This lid closes the battery bay in the crown of a toy robot's head and forms the crown itself. Datum: the waist axis (y rear positive) and the floor.

- The opening in the head is 48.7 mm wide, from y −36.4 to about 35 on the centre line, and its rear edge leans back. The head's 2 mm skin continues over the lid, up to height 177.5.
- At the front the skin's outside is at height 165, with free space beneath it.
- The battery tray is 48.4 mm wide and runs from y −32.1 to 28.1, with a rim 1.4 mm thick at height 161. It has a screw boss for a 2.3 mm screw at y 30 on the centre line, recessed for a retaining washer 4 mm in diameter.
- Three cells lie fore and aft at 15.3 mm pitch, tops at 164.3 at most. They must not jump out when the toy falls.
- Opens only with a tool, and the screw stays in the lid.
- 110 N pressed on top.
- Supply 300,000 a year.

Tabs at the front and one screw at the rear need the fewest turns from a parent and still demand a tool. Two tabs, 6 mm wide, reach 2.2 mm forward of the lid's edge, 1.8 mm of that under the head's skin. The lid swings down about them, and its rear edge leans to follow that arc.

The outside is the head's own surface, moulded in ABS with a 2 mm wall and 48.4 mm wide, which leaves 0.15 mm each side. At the two front corners, though, the cut that clears the tray's rim thins the wall to about 0.4 mm, which may not fill and can chip. Before the mould is made, that cut must start at y −34 instead of −37, which leaves nearly 1 mm. On top are a 34 mm disc, raised by 0.5, and a slot-shaped recess.

The 110 N goes to the tray's rim through the screw well and two feet at the front. The screw's head sits deep in the well on a 1.6 mm floor. A washer on its thread below that floor keeps it captive.

Ribs across the inside end at height 164.6, just 0.3 mm above the largest cells. They hold the cells down in a fall without pressing on them.

CAD program (CadQuery, mm):

```python
"""Battery lid."""

import math
import cadquery as cq

WALL = 2
RIB_DRAFT = 0.7
FREE_D = 2.6
WELL_D, WELL_TUBE, WELL_FLOOR = 5, 7.4, 1.6
HEAD_MID, HEAD_BACK = 135, 46
HEAD_ROWS = [(-56, 41.8, 106.8, 163, 2.65, 2.7), (-43, 41.8, 106.6, 163.4, 2.65, 2.7), (-32, 41.6, 106.5, 166.5, 2.5, 2.6), (-20, 41.8, 104.5, 172, 2.2, 2.4),
             (-8, 42, 102, 176.3, 2.1, 2.3), (4, 42.3, 101, 177.5, 2.1, 2.3), (14, 41.8, 102, 176.5, 2.1, 2.3)]
CELL_PITCH = 15.3
BAY_Y = -2
BAY_HALF = 27.4
TRAY_WALL = 1.4
TRAY_TOP = 161
CONTACT_T = 0.38
CONTACT_RIB = 0.8
HOLD_DOWNS = (-18, 16)
HOLD_DOWN_Z = 164.6
LID_HALF, LID_FRONT, LID_BACK, LID_SCREW_Y, LID_TAB_X = 24.2, -36, 34.4, 30, 9
CROWN_Y, CROWN_D, CROWN_SLOT = 0, 34, (14, 4.5)


def peg(start, length, d):
    """A round boss or hole from start upwards, widening by the draft."""
    top = d / 2 + length * math.tan(math.radians(RIB_DRAFT))
    return cq.Workplane(obj=cq.Solid.makeCone(d / 2, top, length, cq.Vector(*start), cq.Vector(0, 0, 1)))


def rib(x0, x1, y0, y1, z, height):
    """A rectangular block from z upwards, widening by the draft."""
    grow = 2 * height * math.tan(math.radians(RIB_DRAFT))
    return (
        cq.Workplane("XY", origin=((x0 + x1) / 2, (y0 + y1) / 2, z))
        .rect(x1 - x0, y1 - y0)
        .workplane(offset=height)
        .rect(x1 - x0 + grow, y1 - y0 + grow)
        .loft(ruled=True)
    )


def arch(y, high, z0, z1, n0, n1, mid, slope, foot):
    """Half a section across Y: from z0 over its crest at mid to z1. n: 2 is an ellipse, 5 nearly square. Both sides lean in by slope, the draft."""
    fine = []
    for k in range(401):
        t = k * math.pi / 400
        half, n = (mid - z0, n0) if k < 200 else (z1 - mid, n1)
        rise = math.sin(t) ** (2 / n) if 0 < k < 400 else 0
        z = mid - (half - min(slope * high, half / 2) * rise) * math.copysign(abs(math.cos(t)) ** (2 / n), math.cos(t))
        fine.append(cq.Vector(high * rise - foot, y, z))
    run = [0]
    for a, b in zip(fine, fine[1:]):
        run.append(run[-1] + (b - a).Length)
    points, i = [fine[0]], 0
    for k in range(1, 16):
        s = run[-1] * k / 16
        while run[i + 1] <= s:
            i += 1
        points.append(fine[i] + (fine[i + 1] - fine[i]) * ((s - run[i]) / (run[i + 1] - run[i])))
    points.append(fine[-1])
    ways = [cq.Vector(way, 0, slope).normalized() * (run[-1] / 16) for way in (1, -1)]
    curve = cq.Edge.makeSpline(points, tangents=ways, parameters=list(range(17)), scale=False)
    return cq.Wire.assembleEdges([curve, cq.Edge.makeLine(curve.endPoint(), curve.startPoint())])


def evenly(rows, count):
    """Rows at even steps, on curves that pass through the given ones and never overshoot them."""
    steps = [math.hypot(b[0] - a[0], max(abs(v - u) for u, v in zip(a[1:4], b[1:4]))) for a, b in zip(rows, rows[1:])]
    rates = [[(v - u) / h for u, v in zip(a, b)] for a, b, h in zip(rows, rows[1:], steps)]
    slopes = [rates[0], *([2 * p * q / (p + q) if p * q > 0 else 0 for p, q in zip(a, b)] for a, b in zip(rates, rates[1:])), rates[-1]]
    out = []
    for i in range(count):
        s, k = i * sum(steps) / (count - 1), 0
        while k < len(steps) - 1 and s > steps[k]:
            s, k = s - steps[k], k + 1
        t, h = s / steps[k], steps[k]
        out.append([(1 + 2 * t) * (1 - t) ** 2 * a + t * (1 - t) ** 2 * h * p + t * t * (3 - 2 * t) * b + t * t * (t - 1) * h * q for a, b, p, q in zip(rows[k], rows[k + 1], slopes[k], slopes[k + 1])])
    return out


def head_skin(less=0):
    """The left half of the head, through HEAD_ROWS (y, height, z0, z1, n0, n1) and closing at HEAD_BACK.
    less: the same body so much smaller all round, reaching a little beyond the middle plane and its front end."""
    rows = HEAD_ROWS

    def grade(k, i):
        a, b = rows[max(k - 1, 0)], rows[min(k + 1, len(rows) - 1)]
        return less * math.hypot(1, (b[i] - a[i]) / (b[0] - a[0]))

    foot = 0.5 if less else 0
    laid = [[r[0], r[1] - grade(k, 1) + foot, r[2] + grade(k, 2), r[3] - grade(k, 3), *r[4:]] for k, r in enumerate(rows)]
    if less:
        laid[0][0] -= 1
    y, high, z0, z1, n0, n1 = laid[-1]
    for f in (0.97, 0.92, 0.85, 0.76, 0.66, 0.55, 0.44, 0.32, 0.2, 0.06):
        laid.append([y + (HEAD_BACK - less - y) * math.sqrt(1 - f * f), high * f + foot * (1 - f), HEAD_MID + (z0 - HEAD_MID) * f, HEAD_MID + (z1 - HEAD_MID) * f, n0, n1])
    sections = [arch(*r, HEAD_MID, math.tan(math.radians(1.5)), foot) for r in evenly(laid, 26)]
    return cq.Workplane(obj=cq.Solid.makeLoft(sections))


LID_OUTLINE = [(LID_FRONT, TRAY_TOP - 2.5), (0, TRAY_TOP - 2.5), (LID_BACK - 1.6, TRAY_TOP - 7), (LID_BACK + 2.8, 185), (LID_FRONT, 185)]
BAY_END = BAY_HALF + CONTACT_T + CONTACT_RIB

skin = head_skin()
outline = cq.Workplane("YZ", origin=(-1, 0, 0)).polyline(LID_OUTLINE).close().extrude(LID_HALF + 1)
crown = cq.Workplane("XY", origin=(0, CROWN_Y, TRAY_TOP)).circle(CROWN_D / 2).extrude(30).intersect(skin.translate((0, 0, 0.5)))
lid = skin.intersect(outline).union(crown)

well = peg((0, LID_SCREW_Y, TRAY_TOP), 16, WELL_TUBE - 0.2)
foot = rib(LID_TAB_X - 3, LID_TAB_X + 3, BAY_Y - BAY_END - TRAY_WALL, BAY_Y - BAY_END, TRAY_TOP, 10)
hollow = head_skin(WALL).cut(well).cut(foot)
for y in HOLD_DOWNS:
    hollow = hollow.cut(rib(-1, CELL_PITCH + 5, y - 0.55, y + 0.55, HOLD_DOWN_Z, 14))
lid = lid.cut(hollow)

tab = (
    cq.Workplane("YZ", origin=(LID_TAB_X - 3, 0, 0))
    .polyline([(LID_FRONT - 2.2, 160.1), (LID_FRONT + 1.6, 160.3), (LID_FRONT + 1.6, 164), (LID_FRONT - 0.1, 163.4), (LID_FRONT - 0.1, 161.6), (LID_FRONT - 2.2, 161.3)])
    .close()
    .extrude(6)
)
tray_room = cq.Workplane("XY", origin=(LID_TAB_X + 4, LID_FRONT - 1, TRAY_TOP + 0.2 - 8)).box(
    LID_HALF + 1 - (LID_TAB_X + 4), BAY_Y + BAY_END + TRAY_WALL + 0.4 - (LID_FRONT - 1), 8, centered=False
)
lid = lid.union(tab).cut(tray_room).mirror("YZ", union=True)

screw_well = peg((0, LID_SCREW_Y, TRAY_TOP + WELL_FLOOR), 16, WELL_D - 0.2)
screw_hole = cq.Workplane("XY", origin=(0, LID_SCREW_Y, TRAY_TOP - 1)).circle(FREE_D / 2).extrude(4)
crown_slot = cq.Workplane("XY", origin=(0, CROWN_Y + 1, 176.6)).slot2D(*CROWN_SLOT, 90).extrude(3)

result = lid.cut(screw_well).cut(screw_hole).cut(crown_slot)
```
